This part links a robot's last joint to its tool flange and carries a light ring. Heights run from the tool face towards the joint. The tool flange, 77 mm wide, ends at 29 mm with a recess 68 mm across and 2 mm deep; in its floor are six M3 threads on a 56 mm circle, every 60° from 45°. An LED strip and a soft ring 2.4 mm thick, 9.4 mm long when free, fill the space from 29 to 37 mm; the strip's wires go inward at 75°. The joint's 63 mm spigot starts at 42.5 mm, with eight radial M3 threads at 47.25 mm, every 45° from 0°, and a 4 mm radial dowel at 22.5°. A 60 x 1 mm O-ring, in a step round the spigot's end from 60 to 63 mm across, seals on this part's inner shoulder. Cover rings lie from 44 to 50.5 mm, where the joint's housing begins, bored 74 mm. Inside, a 48 mm passage stays free. It takes 36 N m and keeps out water to IP65, in 1,500 arms a year.

It is a stepped ring, so it is turned from 6061 tube, drilled on the mill and anodised.

The lower end enters the tool flange's recess with 0.02 mm play a side and centres it. Six M3 screws go in from the joint's side, before the joint is closed, so none shows outside. At 36 N m of tipping the most loaded one takes 2 × 36 / (6 × 0.0268) = 450 N. Their heads rest on 10.5 mm of metal.

The screws stand on a 53.6 mm circle in 5.8 mm counterbores. These end at 59.4 mm across, inside the seat of the spigot's O-ring, which begins at 60 mm. On the tool flange's 56 mm circle they would reach 61.8 mm, and the usual 6.4 mm ones 62.4 mm; either would cut through the seat, and the part would miss IP65. So the tool flange's designer is asked to move its six threads from the 56 mm circle to 53.6 mm, which leaves 1.3 mm of metal between them and the passage. Until they move, the two parts can't be screwed together. The counterbores break into the passage by 0.1 mm, and are deburred there because wires pass; the 5.5 mm heads stay out of it.

A 68 mm land carries the LED strip. The shoulder above it squeezes the soft ring from 9.4 to 8 mm, so the ring seals as well as shines. A 5 mm hole at 75°, midway between two screws, lets the strip's wires in.

The upper collar slips over the joint's spigot. A groove near its end holds the X-ring that runs in the housing, and the dowel's slot lies along the axis, so the inner shoulder alone sets the height.

CAD program (FreeCAD, mm):

```python
"""Flange collar. z runs towards the joint, and z = 0 lies 92 mm above the tool face."""

import math
import FreeCAD as App
import Part
from FreeCAD import Vector

PLAY = 0.02  # a side, in bonded seats, and on the output flanges and other pilots, which are finish turned to H7/g6
PIN_PLAY = 0.05
DOWEL_SLOT = 0.6  # a collar's dowel has this much room along the axis
X_RING_GLAND = (2.1, 1.58)
X_RING_IN = 0.8
PORT_STEP = 0.5  # a side port is this much slimmer than its barrel
RING_DEPTH = 2.5
LIP_WALL = 2
SPIGOT_STOP = 1.5  # the shoulder inside a collar
METRIC = {2: (0.4, 2.4, 3.8, 1.5), 2.5: (0.45, 2.9, 4.5, 2), 3: (0.5, 3.4, 5.5, 2.5), 4: (0.7, 4.5, 7, 3),
          5: (0.8, 5.5, 8.5, 4), 6: (1, 6.6, 10, 5), 8: (1.25, 9, 13, 6)}
LOW_HEADS = {3: (2, 2), 4: (2.8, 2.5)}  # height, key (DIN 7984)
HEAD_SUNK = 0.2  # how far a head lies below the face
COLLAR_COUNTERBORES = {3: 5.8, 4: 7.3}  # narrower, to stay under the slide ring and off the seat of the spigot's O-ring
OVERCUT = 1  # radial cutters start this far outside the collar


class Size:
    """One size of joint. Its origin is where the side port's axis (+x) crosses the joint's; the cap lies at +z."""

    def __init__(
        self,
        r,  # barrel
        lip,  # z of the barrel's open end
        ring,  # width of the rubber seam ring
        strip,  # width of the slide ring's shoulder beside it
        collar,
        spigot_r,
        join_screw,  # thread, length
        dowel,  # diameter, length, angle
        output_screws,  # through its circular spline
    ):
        self.r = r
        self.collar = collar
        self.spigot_r = spigot_r
        self.join_screw = join_screw
        self.dowel = dowel
        # Radii and heights that follow from the sizes above, from the output inward.
        self.seam = ring + strip
        self.reach = self.seam - lip  # to the shoulder of the next link
        self.collar_r = r - RING_DEPTH
        self.join_sunk = LOW_HEADS[join_screw[0]][0] + HEAD_SUNK
        self.x_ring_r = r - LIP_WALL - X_RING_GLAND[1]
        self.join_angles = [k * 360 / output_screws for k in range(output_screws)
                            if k * 360 / output_screws != dowel[2]]
        self.flange_z = -self.reach - SPIGOT_STOP


SMALL = Size(r=39, lip=-41.5, ring=4, strip=2.5, collar=10.5, spigot_r=31.5,
             join_screw=(3, 8), dowel=(4, 8, 22.5), output_screws=8)
FLANGE_R = SMALL.r - PORT_STEP
LIGHT_Z = -63
LIGHT_WIDTH = 8
LAMP_SEAT_R, FLANGE_ROOM_R, FLANGE_PILOT = 34, 24, 2
FLANGE_SCREW_R, FLANGE_SCREWS = 26.8, 6  # the tool flange's threads must move to the same circle, from 28


def polar(r, angle):
    return r * math.cos(math.radians(angle)), r * math.sin(math.radians(angle))


def circle_of(r, count, start=0):
    return [polar(r, start + k * 360 / count) for k in range(count)]


def cham(r, z, size=0.5):
    return r, z, size


def outline(*corners):
    """A closed face in XZ through corners, each plain or chamfered."""
    points = []
    for i, corner in enumerate(corners):
        point = Vector(corner[0], 0, corner[1])
        if len(corner) == 2:
            points.append(point)
            continue
        for other in (corners[i - 1], corners[(i + 1) % len(corners)]):
            along = Vector(other[0], 0, other[1]) - point
            along.normalize()
            points.append(point + along * corner[2])
    return Part.Face(Part.makePolygon(points + [points[0]]))


def ring(inner, outer, low, high):
    return outline((inner, low), (outer, low), (outer, high), (inner, high))


def revolve(face):
    return face.revolve(Vector(0, 0, 0), Vector(0, 0, 1), 360)


def on(z, spots):
    """Places on a level face, each with the direction to drill."""
    return [(Vector(x, y, z), Vector(0, 0, -1)) for x, y in spots]


def radial(r, z, angles):
    """Places on a cylinder, each with the direction to drill."""
    return [(Vector(*polar(r, a), z), Vector(*polar(-1, a), 0)) for a in angles]


def bore(part, places, d, depth):
    return part.cut([Part.makeCylinder(d / 2, depth, point, direction) for point, direction in places])


def counterbore(part, places, d, depth, sunk, across):
    part = bore(part, places, METRIC[d][1], depth)
    return bore(part, places, across[d], sunk)


def dowel_slot(s, at, depth):
    """For the one dowel between the screws. It clocks the link; the screws draw the collar onto the spigot, which carries the torque"""
    x, z = s.collar_r + OVERCUT, at + s.seam / 2
    r, half = (s.dowel[0] + PIN_PLAY) / 2, DOWEL_SLOT / 2
    a, b = Vector(x, -r, z - half), Vector(x, -r, z + half)
    c, d = Vector(x, r, z + half), Vector(x, r, z - half)
    wire = Part.Wire([
        Part.LineSegment(a, b).toShape(),
        Part.Arc(b, Vector(x, 0, z + half + r), c).toShape(),
        Part.LineSegment(c, d).toShape(),
        Part.Arc(d, Vector(x, 0, z - half - r), a).toShape(),
    ])
    slot = Part.Face(wire).extrude(Vector(-depth - OVERCUT, 0, 0))
    return slot.rotated(Vector(0, 0, 0), Vector(0, 0, 1), s.dowel[2])


def collar_screw_holes(part, s, at):
    """The radial screws and the dowel of a collar whose shoulder lies at that height."""
    places = radial(s.collar_r + OVERCUT, at + s.seam / 2, s.join_angles)
    part = counterbore(part, places, s.join_screw[0], 8 + OVERCUT, s.join_sunk + OVERCUT, COLLAR_COUNTERBORES)
    return part.cut(dowel_slot(s, at, 8))


def x_ring_groove(s, at):
    """In a turning collar whose shoulder lies at that height."""
    low = at + s.seam + X_RING_IN
    return ring(s.x_ring_r, s.collar_r, low, low + X_RING_GLAND[0])


def collar_corners(s, at):
    """A collar from its outer shoulder, over its end, to the stop for the spigot."""
    return [(s.collar_r, at), cham(s.collar_r, at + s.collar), cham(s.spigot_r, at + s.collar),
            (s.spigot_r, at - SPIGOT_STOP)]


FLANGE_SCREW_SPOTS = circle_of(FLANGE_SCREW_R, FLANGE_SCREWS, 45)
LAMP_LEAD = radial(LAMP_SEAT_R, LIGHT_Z + LIGHT_WIDTH / 2, [75])


def flange_collar_outline():
    s, low = SMALL, LIGHT_Z - FLANGE_PILOT
    return outline(cham(FLANGE_ROOM_R, low), cham(LAMP_SEAT_R - PLAY, low), (LAMP_SEAT_R - PLAY, LIGHT_Z + LIGHT_WIDTH),
                   (FLANGE_R, LIGHT_Z + LIGHT_WIDTH), (FLANGE_R, -s.reach), *collar_corners(s, -s.reach), (FLANGE_ROOM_R, s.flange_z))


s = SMALL
collar = revolve(flange_collar_outline())
collar = collar.cut(revolve(x_ring_groove(s, -s.reach)))
collar = collar_screw_holes(collar, s, -s.reach)
collar = counterbore(collar, on(s.flange_z, FLANGE_SCREW_SPOTS), 3, 20, sunk=5, across=COLLAR_COUNTERBORES)
collar = bore(collar, LAMP_LEAD, 5, 12)

result = collar.removeSplitter()
Part.show(result)
```
